Split along z = 0, a robot arm's wrist housing swings about the z axis between fork cheeks at z = ±21 and a fork root 29 mm from that axis; this half, on the positive side, shuts it over two servos. The pitch servo, fixed to the other half, fills x = -24 to 10, y = ±12 and z up to 11.5, and a 16 mm boss of the fork meets its horn at z = 14.5; the tool's servo fills x = 12 to 35, y = -6 to 17.2 and z = ±6.05, with a rubber bumper pushing its tail this way, and its 32 x 7 mm bearing ring sits round the x axis from x = 44.5 to 51.5, before a flange at 53.5. Three 2.2 mm tapping screws at (38.6, 14.2), (36, -14.2) and (2, 18) enter from this side, round 4 mm spigots 1.2 mm high on the other half; the tool bends the neck with 0.35 N m, and one is needed a year.

One thin shell full of pockets is quickest to sinter in PA12; only the bearing's seat is milled, because a sintered one would be too rough to line the tool up.

The walls are 2.2 mm. The head is rounded to 28.3 mm about the pitch axis and flat at z = 20.5, so it swings free in the fork, and a 40 mm neck runs on to x = 53.

The bearing's seat is 31.95 mm across, 0.05 under the ring, so closing the halves grips it. Lips with a 28.5 mm opening hold it endways on both sides.

The pitch servo is located by the other half, so its pocket here stays 0.5 mm off the top of the case and 0.25 mm off its sides, and can't force it. A 17.5 mm opening lets the fork's boss in to the horn. For the tool's servo a small land takes up the pocket's 0.25 mm of play at the tail, where the bumper presses.

The screw heads sit 4 mm above the split, on the 2.6 mm of nylon that the spigots' 1.4 mm deep sockets leave, and these 4.5 mm sockets take the spigots loosely: the milled seat does the lining up.

The part in build123d (millimetres):

```python
"""Wrist horn half."""

from collections import namedtuple
from functools import cache
from math import cos, radians, sin, sqrt
from build123d import *

CUT, KEEP = Mode.SUBTRACT, Mode.INTERSECT
FAR = 200  # reach of a cut that runs right through
CLEAR = {2: 2.4, 2.2: 2.5, 2.5: 2.9, 2.9: 3.3, 3: 3.4, 3.5: 4, 4: 4.5, 5: 5.5}  # clearance hole of each screw
PILOT = {2.2: 1.75, 2.9: 2.3, 3.5: 2.8}  # pilot hole of each tapping screw
DOWEL_PRESS = 1.96
BUMPER_SET = 2.3
WALL = 2.2
SEAM = 0.5
Servo = namedtuple("Servo", "length width height nose horn horn_t circle screw grip plug bumper")
BUS_PLUG = (10, 5, 8)
MICRO_PLUG = (4.2, 2.9, 5)
STRONG = Servo(46.5, 28.5, 34, 11.25, 24, 3, 18, 2.5, 3.5, BUS_PLUG, 8)
LARGE = Servo(45.2, 24.7, 32, 10.1, 24, 3, 18, 2.5, 3.5, BUS_PLUG, 8)
SMALL = Servo(34, 24, 23, 10, 16, 2.5, 12, 2, 3, BUS_PLUG, 6)
MICRO = Servo(23.2, 12.1, 23, 6, 13, 2.5, 9, 2, 18, MICRO_PLUG, 6)
HORN_GAP = 0.5
SERVO_PLAY = 0.25
CASE_GRIP = 4
CASE_SQUEEZE = 0.04
NOSE_LAND, IDLER_WAY = {STRONG: 2.5, LARGE: 2, SMALL: 0}, {STRONG: 6.5, LARGE: 3.6, SMALL: 4.4}  # on the idler's side: thickness of the land, width of the leads' way
Hub = namedtuple("Hub", "servo d outer width start bore floor grip slot screws tail")
FLANGE_HUB = Hub(MICRO, 20, 32, 7, 6.5, 0, MICRO.grip, 0, (), (), 12.5)
SHOULDER_T = 1.5
SEAT_GRIP = 0.05  # the machined nylon seats are that much smaller than the bearings
WRIST_R, WRIST_SLOT, WRIST_BLOCK, NECK_D, NECK_END = 28.3, 21, 12.5, 40, 53
Seam = namedtuple("Seam", "side screws clamps")  # the half that takes the heads, x, y of its tapping screws and of the M3 beside a hub, a bearing or the shoulder's pitch servo
NOSE_SCREW_X = 2  # a screw on each side of a pitch servo's nose
SEAMS = {"yoke": Seam(-1, [(-58, 37)], [(-71, 31), (-71, -31)]), "shoulder": Seam(-1, [(-27, 20), (-12, -21), (8, 30)], [(50, 30), (50, -27), (NOSE_SCREW_X, 23), (NOSE_SCREW_X, -23)]),
         "upper": Seam(-1, [(21.3, 0), (NOSE_SCREW_X, 19), (NOSE_SCREW_X, -19)], [(-41, 26), (-43, -25.5)]), "fore": Seam(-1, [(35.5, 8), (63, -24)], [(73, 25.5), (73, -25.5)]),
         "fork": Seam(-1, [(-39, 22), (-39, -22)], []), "wrist": Seam(1, [(38.6, 14.2), (36, -14.2), (2, 18)], [])}
SEAM_BOSS, SEAM_GRIP, CLAMP_BOSS, CLAMP_GRIP, INSERT = 6.4, 4, 8.5, 4.5, (4, 6)
SEAM_SOCKET, SEAM_PLAY, SEAM_POCKET, CLAMP_POCKET = 4.5, 0.5, 4.6, 6  # the spigots' sockets and their play, and the pockets of the screws' heads


def block(x, y, z, mode=Mode.ADD):
    """A box between two values of each of x, y and z."""
    with Locations((sum(x) / 2, sum(y) / 2, sum(z) / 2)):
        Box(abs(x[1] - x[0]), abs(y[1] - y[0]), abs(z[1] - z[0]), mode=mode)


def rounds(axis, spots, d, span, mode=Mode.ADD):
    """Bosses or holes along "x", "y" or "z" over span, at spots given by the other two coordinates."""
    mid = sum(span) / 2
    at, turn = {"x": (lambda u, v: (mid, u, v), (0, 90, 0)), "y": (lambda u, v: (u, mid, v), (90, 0, 0)), "z": (lambda u, v: (u, v, mid), (0, 0, 0))}[axis]
    with Locations(*[at(u, v) for u, v in spots]):
        Cylinder(d / 2, abs(span[1] - span[0]), rotation=turn, mode=mode)


def both(size):
    return -size / 2, size / 2


def polar(r, angle):
    return r * cos(radians(angle)), r * sin(radians(angle))


def outline(points, plane=Plane.XY, r=0):
    """A polygon as a sketch, with its corners rounded by r."""
    with BuildSketch(plane, mode=Mode.PRIVATE) as shape:
        with BuildLine():
            Polyline(*points, close=True)
        make_face()
        if r:
            fillet(shape.vertices(), r)
    return shape.sketch


def slab(u, v, r, plane):
    """A rounded rectangle between two values of each of the plane's axes, as a sketch."""
    return outline([(u[0], v[0]), (u[1], v[0]), (u[1], v[1]), (u[0], v[1])], plane, r)


def tail_of(servo):
    return servo.length - servo.nose


def horn_face(servo):
    return servo.height / 2 + HORN_GAP + servo.horn_t


def case_holes(servo):
    return [(5 - tail_of(servo), y) for y in both(servo.width - 6)]


def case_dowels(servo):
    return [(x + 5, y) for x, y in case_holes(servo)]


def wrist_body(wall=0):
    r, low, end = WRIST_R - wall, NECK_D / 2 + SEAM - wall, WRIST_BLOCK - wall
    with BuildPart() as body:
        with BuildSketch() as side:
            with BuildLine():
                arc = ThreePointArc((end, sqrt(r * r - end * end)), polar(r, 135), (-sqrt(r * r - low * low), -low))
                Polyline(arc @ 1, (end, -low), arc @ 0)
            make_face()
            fillet(side.vertices().sort_by(Axis.X)[0], 12 - wall)
        extrude(amount=WRIST_SLOT - SEAM - wall, both=True)
        rounds("x", [(0, 0)], 59.4 - 2 * wall, both(FAR), KEEP)
        rounds("x", [(0, 0)], NECK_D - 2 * wall, (0, NECK_END - wall))
    return body.part


def hub_length(hub):
    """From the servo's horn to the end face of the link that holds the bearing."""
    return hub.start + hub.width + SHOULDER_T


def along_link(x):
    """At x in a link: z along the link and -x toward the link's +y, for roll servos, hubs and bearings."""
    return Location(Plane((x, 0, 0), x_dir=(0, -1, 0), z_dir=(1, 0, 0)))


def roll_servo(hub, end):
    return along_link(end - hub_length(hub) - horn_face(hub.servo))


def rib(x, y=both(FAR), z=both(FAR)):
    """Leaves material standing in a link's room."""
    block(x, y, z, CUT)


def seam_bosses(name):
    rounds("z", SEAMS[name].screws, SEAM_BOSS, both(FAR), CUT)
    if SEAMS[name].clamps:
        rounds("z", SEAMS[name].clamps, CLAMP_BOSS, both(FAR), CUT)


def bumper_spot(hub, end):
    """In a link: x and y of the bumper on its roll servo's tail."""
    servo = hub.servo
    return roll_servo(hub, end).position.X - servo.height / 2 + servo.bumper / 2 + 1.5, tail_of(servo) - servo.bumper / 2 - 1.5


def roll_ribs(hub, end):
    """Bearing housing, bulkhead behind the roll servo, which the leads pass at the servo's nose, and the block that holds its tail."""
    servo = hub.servo
    back, front = (roll_servo(hub, end).position.X + v for v in both(servo.height))
    rib((end - hub.width - 2 * SHOULDER_T, end + 1))
    rib((back - 2, back + 2.5), (2 - servo.nose, FAR))
    rib((back - 2, front + 2), (hub.tail, FAR), both(servo.width + 3.4))
    x, y = bumper_spot(hub, end)
    rounds("z", [(x, y)], servo.bumper + 3.5, (-FAR, 0), CUT)
    rib((back, x + 4), (hub.tail, FAR), (0, FAR))


def servo_pocket(servo, place, shift=0):
    with Locations(place):
        with Locations((0, 0, shift)):
            add(servo_room(servo), mode=CUT)
        rounds("z", [(0, 0)], servo.horn + 1.5, (0, horn_face(servo)), CUT)


@cache
def servo_room(servo):
    with BuildPart() as room:
        extrude(case_outline(servo), servo.height / 2 + SERVO_PLAY, both=True)
    return room.part


def case_outline(servo):
    return slab((-tail_of(servo) - SERVO_PLAY, servo.nose + SERVO_PLAY), both(servo.width + 2 * SERVO_PLAY), servo.width / 7, Plane.XY)


def pitch_seat(servo):
    """A pitch servo lies on the idler half: two screws hold its tail down, and two dowels take its torque. The two larger sizes are also clamped between the halves."""
    bottom = -servo.height / 2
    if NOSE_LAND[servo]:
        extrude(case_outline(servo), servo.height / 2 - CASE_SQUEEZE, both=True, mode=CUT)
        rounds("z", [(0, 0)], servo.horn + 1, both(FAR), CUT)
    else:
        servo_pocket(servo, Location(), SERVO_PLAY)
    if servo.horn / 2 > servo.nose:  # lets the horn and the idler disc pass
        block((0, servo.horn / 2 + 2), both(15), (bottom - NOSE_LAND[servo], -bottom), CUT)
    rounds("z", case_holes(servo), CLEAR[2], (-FAR, 0), CUT)
    rounds("z", case_holes(servo), 4.3, (-FAR, bottom - CASE_GRIP), CUT)
    rounds("z", case_dowels(servo), DOWEL_PRESS, (-FAR, 0), CUT)


def roll_seat(hub, end):
    """Pocket of a roll servo, with the recess for its bumper and the land across from it, and the seat of its bearing."""
    servo, (x, y) = hub.servo, bumper_spot(hub, end)
    servo_pocket(servo, roll_servo(hub, end))
    rounds("z", [(x, y)], servo.bumper + 0.6, (-servo.width / 2 - BUMPER_SET, 0), CUT)
    block((x - 3, x + 3), (hub.tail, tail_of(servo) - servo.width / 7), (servo.width / 2, servo.width / 2 + 1))
    rounds("x", [(0, 0)], hub.outer - SEAT_GRIP, (end - SHOULDER_T - hub.width, end - SHOULDER_T), CUT)
    rounds("x", [(0, 0)], hub.outer - 3.5, (end - 2 * SHOULDER_T - hub.width - 0.1, end + 1), CUT)


def head_openings(servo):
    """Openings in a head's flats for the fork's bosses; on the idler's side the leads loop round the boss."""
    land = servo.height / 2 + NOSE_LAND[servo]
    rounds("z", [(0, 0)], servo.horn + 1.5, (land, FAR), CUT)
    rounds("z", [(0, 0)], servo.horn + 2 * IDLER_WAY[servo], (-FAR, -land), CUT)


def link_half(link, name, side):
    """One half of a link. Spigots round the seam's screws guide the halves together; their play lets the milled seats line them up on the hub or bearing."""
    heads, screws, clamps = SEAMS[name]
    with BuildPart() as half:
        add(link)
        block(both(2 * FAR), both(2 * FAR), (0, -side * FAR), CUT)
        if side == heads:
            rounds("z", screws, SEAM_SOCKET, (0, side * 1.4), CUT)
            rounds("z", screws, CLEAR[2.2], (0, side * FAR), CUT)
            rounds("z", screws, SEAM_POCKET, (side * SEAM_GRIP, side * FAR), CUT)
        else:
            rounds("z", screws, SEAM_SOCKET - SEAM_PLAY, (0, -side * 1.2))
            rounds("z", screws, PILOT[2.2], (-side * 2, side * 7), CUT)
        if clamps and side == heads:
            rounds("z", clamps, CLEAR[3], (0, side * FAR), CUT)
            rounds("z", clamps, CLAMP_POCKET, (side * CLAMP_GRIP, side * FAR), CUT)
        elif clamps:
            rounds("z", clamps, INSERT[0], (0, side * (INSERT[1] + 1)), CUT)
    return half.part


@cache
def wrist_link():
    with BuildPart() as room:
        add(wrist_body(WALL))
        seam_bosses("wrist")
        rib((-FAR, -15), both(SMALL.width + 4))  # holds the tail of the pitch servo
        rounds("z", case_dowels(SMALL), 5.5, (-FAR, -SMALL.height / 2), CUT)
        roll_ribs(FLANGE_HUB, NECK_END)
    with BuildPart() as link:
        add(wrist_body())
        add(room.part, mode=CUT)
        pitch_seat(SMALL)
        head_openings(SMALL)
        roll_seat(FLANGE_HUB, NECK_END)
        rounds("x", [(4.5, -12)], 7, (9, 16), CUT)  # in the other half: way for the lead of the tool's servo and its plug
    return link.part


@cache
def make_wrist_horn_half():
    return link_half(wrist_link(), "wrist", 1)


result = make_wrist_horn_half()
```
